Current from a turning brush arm, 15.8 A, has to reach a fixed terminal. Two brushes slide on a flat ring for this; the ring and its connection are your part. Datum: spindle axis and the top of the insulating clamp, 160 mm across, that the ring lies on.

The running face is at z = 2. The brushes press with 2.3 N each and sweep radii 42 to 52, up to 163 degrees each way. Their holder passes 3 mm above the face, out to radius 61. In the middle are an earthed steel nut, 21 mm in radius, and oil holes out to radius 33. Keep live metal 5 mm from steel and leave the holes open.

The terminal is a radial M6 stud at z = -18, opposite the arm's middle position. Its inner nut has its face 145 mm from the axis. At its stops, a second brush holder comes within 12 mm of the stud's centreline, on either side. Everything is under oil at up to 85 °C. Make 600 a year.

Ring and connection are one piece of 2 mm brass, laser-cut, with a strap folded down to the terminal. That leaves no joint between running face and stud. 

The ring is 150 mm outside and 74 inside. The inner edge, at radius 37, leaves the oil holes open and stays 16 mm from the steel nut, yet gives the brushes 5 mm of margin. Three M4 screws hold it at radius 68. Their heads are 3.1 mm high and would foul the brush holder, but they begin at radius 64 and the holder ends at 61.

The strap leaves the ring level with the running face. It is 16 mm wide, which leaves 4 mm to the second holder at its stops. Its weakest section, beside the stud, is (16 - 6.6) × 2 = 19 mm², or 0.8 A/mm² at 15.8 A.

The end is a fork open downward, so the ring can be lowered onto the clamp with the stud already in place.

CAD program (FreeCAD, mm):

```python
"""Collector ring. Its strap ends in a fork between the brush stud's two nuts."""

import FreeCAD as App
import Part
from FreeCAD import Vector
from math import cos, radians, sin

CLEAR = {3: 3.4, 4: 4.5, 5: 5.5, 6: 6.6, 8: 9, 10: 11, 24: 24.5}
FLANGE_NUT = {6: (14.2, 6), 8: (17.9, 8)}
GASKET_SET = 4
RING_H = 80
WIRE_IN = 4.5
FORM_LAND = 2.5
BASE_T = 4
TAB_X = -134
RING_BOARD_T, RING_STUDS = 5, [(-60, 78), (-30, 62), (30, 62), (0, 100)]  # line, tap, neutral, brush
SEAT_T = 4
COIL_CLAMP_T = 8
LAND_H = RING_H + 2 * (FORM_LAND + WIRE_IN)
RING_Z = BASE_T + SEAT_T + GASKET_SET + LAND_H / 2
COIL_CLAMP_Z = RING_Z + LAND_H / 2 + GASKET_SET
COLLECTOR_Z = COIL_CLAMP_Z + COIL_CLAMP_T
COLLECTOR_OD, COLLECTOR_ID, COLLECTOR_T, COLLECTOR_SCREW_R, STRAP_W = 150, 74, 2, 68, 16


def around(radius, count, start=0):
    return [(radius * cos(radians(start + 360 * k / count)), radius * sin(radians(start + 360 * k / count))) for k in range(count)]


def folded(thickness, start_x, end_x, end_z, width):
    """Strap with its top at z = thickness, bent down square at end_x; inside radius one thickness."""
    y = -width / 2
    bend_x, bend_z = end_x + 2 * thickness, -thickness

    def bend(radius):
        return [Vector(bend_x - radius * cos(radians(a)), y, bend_z + radius * sin(radians(a))) for a in (90, 45, 0)]

    outer, inner = bend(2 * thickness), bend(thickness)
    section = Part.Wire([
        Part.makePolygon([inner[0], Vector(start_x, y, 0), Vector(start_x, y, thickness), outer[0]]),
        Part.Arc(*outer).toShape(),
        Part.makePolygon([outer[2], Vector(end_x, y, end_z), Vector(end_x + thickness, y, end_z), inner[2]]),
        Part.Arc(*inner).toShape(),
    ])
    return Part.Face(section).extrude(Vector(0, width, 0))


COLLECTOR_SCREWS = around(COLLECTOR_SCREW_R, 3)

strap_x, stud_z = TAB_X - RING_BOARD_T - FLANGE_NUT[6][1] - COLLECTOR_T, RING_STUDS[-1][1] - COLLECTOR_Z

ring = Part.makeCylinder(COLLECTOR_OD / 2, COLLECTOR_T)
ring = ring.cut(Part.makeCylinder(COLLECTOR_ID / 2, COLLECTOR_T))
ring = ring.fuse(folded(COLLECTOR_T, -COLLECTOR_SCREW_R, strap_x, stud_z - 8, STRAP_W))
for x, y in COLLECTOR_SCREWS:
    ring = ring.cut(Part.makeCylinder(CLEAR[4] / 2, COLLECTOR_T, Vector(x, y, 0)))

# Fork for the brush stud, open at the strap's end
r = CLEAR[6] / 2
left, right = Vector(strap_x, -r, stud_z), Vector(strap_x, r, stud_z)
slot = Part.Wire([
    Part.Arc(left, Vector(strap_x, 0, stud_z + r), right).toShape(),
    Part.makePolygon([right, right - Vector(0, 0, 8), left - Vector(0, 0, 8), left]),
])
ring = ring.cut(Part.Face(slot).extrude(Vector(COLLECTOR_T, 0, 0)))

result = ring.removeSplitter()
Part.show(result)
```
